Under a spray tank there is a screwed cover that users undo by hand to drain and rinse. Please design its seal.

The tank's neck ends in a flat lip, 35.8 mm inside and about 40 outside, with a plastic's usual unevenness. The cover has a round seat for the seal, 40.7 mm across and 2 mm deep. Its thread has a 4 mm pitch. A strainer of 28 mm diameter stands on the cover and passes through the seal. The seal should stay in the cover when that comes off.

The liquid stands at most 380 mm above, which at peak lift makes about 8 kPa. It is water with crop chemicals. One per machine, 1,000 a year.

The pressure is tiny and the closing force is a hand's, so the seal should be soft rather than strong. Closed-cell sponge takes up an uneven lip under light pressure and doesn't soak. A flat ring of it is cut on a steel-rule die, the cheapest tool there is.

It is 40.9 mm outside, 0.2 over the seat, so it grips there and stays with the cover. At 5 mm wide it reaches in to 30.9 mm: it covers the whole lip and still clears the strainer by 1.4 mm all round.

At 3 mm thick it stands 1 mm out of its seat. Closing squeezes it by 0.9 mm, or 30%, which on a 4 mm pitch is under a quarter turn after first touch.

The part in build123d (millimetres):

```python
"""Outlet gasket."""

from collections import namedtuple
from build123d import *

OUTLET_D = 44
Thread = namedtuple("Thread", "pitch depth")
OUTLET_THREAD = Thread(4, 1.4)
THREAD_PLAY = 0.3
GASKET_T = 3
GASKET_W = 5


def gasket_d(d, thread):
    return d - 2 * thread.depth - THREAD_PLAY


outside = gasket_d(OUTLET_D, OUTLET_THREAD)

with BuildPart() as ring:
    with BuildSketch():
        Circle(outside / 2)
        Circle(outside / 2 - GASKET_W, mode=Mode.SUBTRACT)
    extrude(amount=GASKET_T)

result = ring.part
```
